Two small lamps should look like one strip of light that wraps the whole nose of a robotic mower, and this lens makes the strip. It lies on the painted face of the plastic shell, which (x forward and z up from the floor under the front axle) runs through x = 216 at y = 0, x = 196 at y = ±96, x = 160 at y = ±147 and x = 116 at y = ±181, rising from z = 140 to z = 177; the lamps shine forward through 8 mm holes at x = 147, y = ±162, z = 152. Sun, hose water, twigs and parcel knocks reach it, and 30,000 are needed a year.

The lens is exposed on the nose, so it is polycarbonate, which takes knocks that would crack acrylic. The grade must be UV-stabilised, since plain polycarbonate yellows and turns brittle in the sun, and diffusing, to soften the light.

Diffusion carries a lamp's light only some millimetres past its hole, though. Two lamps alone would show as two bright spots with some 340 mm of dark strip between them, and miss the one strip of light. A flexible 12 V COB LED strip 4 mm wide therefore takes their place, in a channel 4.5 mm wide and 2.5 mm deep in the lens's back, with its leads through the two holes. It is asked of the lamps' designer: some 425 mm long, at most 2.2 mm thick, and coated against damp, which the holes let in from behind. It is stuck to the shell's face before the lens goes on. Its board must be cut to the channel's curve, since a straight one doesn't bend edgewise to climb toward the tips. Strip and channel end some 10 mm short of each tip, where the lens gets too low for them, so that the bond closes the channel's ends to water; the tips themselves glow only faintly. The channel is why the lens is 4 mm thick: 1.5 mm of it is left in front of the LEDs.

One moulding wraps the nose from y = −181 to +181, so no joint shows. The ends sweep back by 100 mm, which could trap the piece in its mould. Back and front are therefore both the shell's own face, shifted along x only, and the lens leaves a two-part mould straight forward without slides. The channel is sunk along x as well. The shift grows where the face turns sideways, so that the thickness stays at 4 mm, with 0.15 mm behind it for adhesive.

The lens is 8.5 mm high in the middle and about 20 mm at the two holes. That leaves 2 mm of bonding face above and below the channel in the middle, and some 6 mm above and below each 8 mm hole, which also closes channel and hole to water. Bonding needs no screws or clips on the visible face.

CAD program (CadQuery, mm):

```python
"""Headlight lens."""

import math
import cadquery as cq
from cadquery import Edge, Face, Shell, Solid, Vector

WALL = 3
COVE = WALL / 2  # the radius in hidden corners between walls
HEM_Z, SILL_Z, WAIST_Z, KNEE_Z = 117, 133, 150, 190
ROOF_R, CHEEK_R = 450, 260  # crown of the roof, and of the shoulders
SPINE = [(-440, 238), (-390, 247), (-330, 255), (-260, 261), (-180, 264), (-100, 263), (-40, 257), (10, 247), (60, 230), (110, 207), (150, 185), (190, 161), (230, 136)]
SHELL = [
    ((219, 0), None, (216, 0, 141), (213, 0, 145), (208, 0, 148), (202, 0), (150, 0)),
    ((213, 52), None, (210, 51, 141), (207, 50, 145), (202, 48, 149), (196, 46), (148, 35)),
    ((200, 98), None, (196, 96, 142), (193, 93, 146), (189, 88, 149), (185, 82), (143, 60)),
    ((183, 134), None, (177, 129, 148), (174, 123, 155), (172, 113, 155), (169, 102), (133, 78)),
    ((158, 169), None, (151, 157, 161), (146, 146, 175), (145, 122, 168), (144, 110), (117, 91)),
    ((122, 199), None, (116, 180, 178), (111, 164, 198), (111, 130, 187), (111, 115), (92, 99)),
    ((78, 207), None, (76, 200, 192), (70, 176, 218), (70, 138, 206), (70, 119), (62, 104)),
    ((35, 208), None, (35, 204, 213), (32, 180, 230), (32, 144, 219), (32, 122), (29, 105)),
    ((-5, 208), None, (-5, 204, 219), (-5, 179, 234), (-5, 147, 226), (-5, 123), (-5, 105)),
    ((-45, 206), None, (-45, 202, 209), (-45, 174, 230), (-45, 149, 230), (-45, 122), (-45, 103)),
    ((-85, 202), None, (-85, 197, 193), (-85, 171, 224), (-85, 146, 232), (-85, 119), (-85, 101)),
    ((-140, 195), (7, 62, 88), (-140, 186, 196), (-140, 163, 218), (-140, 139, 233), (-140, 114), (-140, 98)),
    ((-215, 184), (5, 80, 94), (-215, 171, 200), (-215, 151, 219), (-215, 130, 234), (-215, 108), (-215, 92)),
    ((-290, 174), (4, 80, 93), (-290, 158, 206), (-290, 141, 221), (-290, 123, 233), (-290, 104), (-290, 86)),
    ((-350, 166), (4, 70, 88), (-350, 149, 211), (-348, 134, 222), (-346, 118, 231), (-344, 102), (-340, 83)),
    ((-396, 156), (4, 40, 62), (-388, 137, 219), (-385, 125, 226), (-382, 112, 231), (-379, 99), (-374, 80)),
    ((-426, 127), (4, 16, 34), (-412, 111, 227), (-409, 103, 231), (-406, 95, 234), (-403, 87), (-397, 68)),
    ((-441, 63), (4, 10, 28), (-426, 56, 232), (-424, 53, 235), (-421, 50, 238), (-418, 47), (-408, 37)),
    ((-445, 0), (4, 9, 27), (-430, 0, 233), (-428, 0, 236), (-425, 0, 239), (-422, 0), (-411, 0)),
]
ROOF_STEP = 1.5
LEDGE = 15
PANEL_T, PANEL_BEVEL = 2.6, (6, 1.2)
HEADLIGHT = [((216, 0, 140), (218, 0, 131.5)), ((210, 51, 140), (211, 51, 132)), ((196, 96, 141), (198, 97, 132)), ((177, 129, 147), (180, 131, 135)), ((160, 147, 155), (164, 153, 138)), ((141, 163, 165), (146, 170, 144)), ((128, 173, 171), (132, 177, 157)), ((116, 181, 177), (120, 180, 170))]
LENS_T = 4.15  # from the shell's face to the lens's front
BOND = 0.15
# The middle of the LED strip's channel, from the middle outward; it ends where the lens gets too low for it
LED_LINE = [(217, 0, 135.75), (210.5, 51, 136), (197, 96.5, 136.5), (178.5, 130, 141), (162, 150, 146.5), (143.5, 166.5, 154.5), (126, 176.3, 168.3)]
LED_CHANNEL = (4.5, 2.5)  # wide and deep
FRONT = 300  # the length of the shell's side, from the middle, in which the lens lies


def rails(rows, half=False):
    """A spline through each row of points, all with the same spacing, so that faces between them don't twist. half: the rows leave and meet the middle plane squarely."""
    steps = [sum((row[k + 1] - row[k]).Length for row in rows) / len(rows) for k in range(len(rows[0]) - 1)]
    parameters = [0.0]
    for step in steps:
        parameters.append(parameters[-1] + step)
    edges = []
    for row in rows:
        ways = [Vector(0, row[1].y / steps[0], 0), Vector(0, -row[-2].y / steps[-1], 0)] if half else None
        edges.append(Edge.makeSpline(list(row), tangents=ways, parameters=parameters, scale=False))
    return edges


def swept(sections):
    """A smooth bar through sections that each have four corners."""
    edges = rails(list(zip(*sections)))
    sides = [Face.makeRuledSurface(a, b) for a, b in zip(edges, edges[1:] + edges[:1])]
    ends = [Face.makeRuledSurface(Edge.makeLine(p[0], p[1]), Edge.makeLine(p[3], p[2])) for p in (sections[0], sections[-1])]
    return Solid.makeSolid(Shell.makeShell(sides + ends))


def mirrored(sections):
    """Sections of a left half, from the middle outward, completed to run from right to left."""
    left = [[Vector(p) for p in s] for s in sections]
    return [[Vector(p.x, -p.y, p.z) for p in s] for s in left[:0:-1]] + left


spine_curve = Edge.makeSpline([Vector(x, 0, z) for x, z in SPINE])
spine = [spine_curve.positionAt(k / 400) for k in range(401)]


def roof_z(x, y=0, depth=0):
    """Height of the roof, or of a surface that lies depth under it."""
    a, b = next((a, b) for a, b in zip(spine, spine[1:]) if b.x >= x - 1e-6)
    slope = (b.z - a.z) / (b.x - a.x)
    return a.z + slope * (x - a.x) - y * y / (2 * ROOF_R) - depth * math.sqrt(1 + slope ** 2 + (y / ROOF_R) ** 2)


def all_round(half):
    return [*half, *(Vector(p.x, -p.y, p.z) for p in half[-2:0:-1])]


def moved_in(ring, distance):
    """A closed ring of points, moved inward in plan."""
    ways = [(ring[(k + 1) % len(ring)] - p).normalized() + (p - ring[k - 1]).normalized() for k, p in enumerate(ring)]
    return [p + Vector(-w.y, w.x, 0).normalized() * distance for p, w in zip(ring, ways)]


def shell_lines():
    """The shell's character lines as closed rings of points, from the hem up to the panel."""
    rows = []
    for hem, leans, shoulder, crest, valley, line, edge in SHELL:
        low, high = Vector(*hem, HEM_Z), Vector(*shoulder)
        rise = high.z - HEM_Z
        heights = [min(z - HEM_Z, share * rise) for z, share in ((SILL_Z, 0.3), (WAIST_Z, 0.55), (KNEE_Z, 0.8))]
        shares = [s / 100 for s in leans] if leans else [h / rise for h in heights]
        flank = [Vector(low.x + (high.x - low.x) * s, low.y + (high.y - low.y) * s, HEM_Z + h) for s, h in zip(shares, heights)]
        rows.append([low, *flank, high, Vector(*crest), Vector(*valley), Vector(*line, roof_z(*line) - ROOF_STEP), Vector(*edge, roof_z(*edge) - PANEL_BEVEL[1])])
    return [all_round(ring) for ring in zip(*rows)]


def panel_ring(edge, inset, depth):
    return [Vector(p.x, p.y, roof_z(p.x, p.y, depth)) for p in moved_in(edge, inset)]


def band_normals(a, b):
    count = len(a)
    middle = [(p + q) * 0.5 for p, q in zip(a, b)]
    ways = [(middle[(k + 1) % count] - m).normalized() + (m - middle[k - 1]).normalized() for k, m in enumerate(middle)]
    return [w.cross(q - p).normalized() for w, p, q in zip(ways, a, b)]


def shell_side():
    """The lines of the shell's left side, from the hem up to the shoulder; they share their spacing with all the lines round the wall's section: up the outside, into the panel's ledge, down the inside."""
    lines = shell_lines()
    normals = [band_normals(a, b) for a, b in zip(lines, lines[1:])]
    inner = [[p - (m + n) * (WALL / (1 + m.dot(n))) for p, m, n in zip(ring, normals[max(k - 1, 0)], normals[k])] for k, ring in enumerate(lines[:-1])]
    inner[0] = [p + (q - p) * ((HEM_Z - p.z) / (q.z - p.z)) for p, q in zip(inner[0], inner[1])]
    seat = PANEL_T + 0.5
    ledge = [panel_ring(lines[-1], inset, depth) for inset, depth in ((0.3, seat), (LEDGE, seat), (LEDGE - 0.3, seat + PANEL_T), (-1.5, seat + PANEL_T), (-3.5, WALL + PANEL_BEVEL[1] + 0.3))]
    rings = [*lines, *ledge, *inner[::-1]]
    crowned = {4: 4, 5: 5, 6: 6, len(rings) - 6: 4, len(rings) - 7: 5, len(rings) - 8: 6}
    bulges = {k: [(p + q) * 0.5 + n * ((q - p).Length ** 2 / (8 * CHEEK_R)) for p, q, n in zip(rings[k], rings[k + 1], normals[band])] for k, band in crowned.items()}
    # the hollow creases are rounded: the valley outside, and shoulder, crest and valley inside
    coved, rows = (6, len(rings) - 5, len(rings) - 6, len(rings) - 7), []
    for k, ring in enumerate(rings):
        if k in coved:
            before, after = ([p + (q - p).normalized() * min(COVE / 2, (q - p).Length / 2) for p, q in zip(ring, bulges.get(band, rings[other]))] for band, other in ((k - 1, k - 1), (k, k + 1)))
            rows += [before, [p * 0.5 + (a + b) * 0.25 for p, a, b in zip(ring, before, after)]]
            ring = after
        rows += [ring, bulges[k]] if k in bulges else [ring]
    return rails([row[:len(SHELL)] for row in rows], half=True)[:5]


side = shell_side()


def on_shell(point):
    """The nearest point of the shell's left side, and its outward normal."""
    found = []
    for low, high in zip(side, side[1:]):

        def ends(t):
            return low.positionAt(t, mode="parameter"), high.positionAt(t, mode="parameter")

        def nearest(t):
            a, b = ends(t)
            way = b - a
            share = min(max((point - a).dot(way) / way.dot(way), 0), 1)
            near = a + way * share
            return (near - point).Length, near, share

        # a search along the band, ever finer
        at = span = FRONT / 2
        while span > 1e-6:
            tries = [min(max(at + span * k / 10, 0), FRONT) for k in range(-10, 11)]
            at = min(tries, key=lambda t: nearest(t)[0])
            span /= 5
        gap, near, share = nearest(at)
        a, b = ends(at)
        (a0, b0), (a1, b1) = ends(max(at - 1e-3, 0)), ends(at + 1e-3)
        along = (a1 - a0) * (1 - share) + (b1 - b0) * share
        found.append((gap, near, along.cross(b - a).normalized()))
    _, near, normal = min(found, key=lambda f: f[0])
    return near, normal if normal.z > 0 else normal * -1


def light_strip(edges):
    """A lens that lies on the shell's side between two edges, and leaves its mould along x."""
    count = len(edges)
    upper, lower = (Edge.makeSpline([s[k] for s in mirrored(edges)], parameters=list(range(2 * count - 1))) for k in (0, 1))
    sections = []
    for t in range(2 * count - 1):
        at = count - 1 + t / 2
        (a, m), (b, n) = (on_shell(edge.positionAt(at, mode="parameter")) for edge in (upper, lower))
        bevel, m, n = (b - a).normalized() * 0.1, Vector(1 / m.x, 0, 0), Vector(1 / n.x, 0, 0)
        sections.append([a + m * BOND, a + m * LENS_T + bevel, b + n * LENS_T - bevel, b + n * BOND])
    return swept(mirrored(sections))


def led_channel():
    """The channel for the LED strip in the lens's back; it narrows toward its floor, and leaves the mould along x."""
    path = Edge.makeSpline([s[0] for s in mirrored([[p] for p in LED_LINE])])
    (wide, deep), sections = LED_CHANNEL, []
    for k in range(15):
        at = 0.5 + k / 28
        middle, normal = on_shell(path.positionAt(at))
        up, ahead = normal.cross(path.tangentAt(at)).normalized() * (wide / 2), Vector(1 / normal.x, 0, 0)
        sections.append([middle + up * u + ahead * x for u, x in ((1.02, -1), (0.95, BOND + deep), (-0.95, BOND + deep), (-1.02, -1))])
    return swept(mirrored(sections))


lens = cq.Workplane(obj=light_strip(HEADLIGHT)).cut(cq.Workplane(obj=led_channel()))

result = lens
```
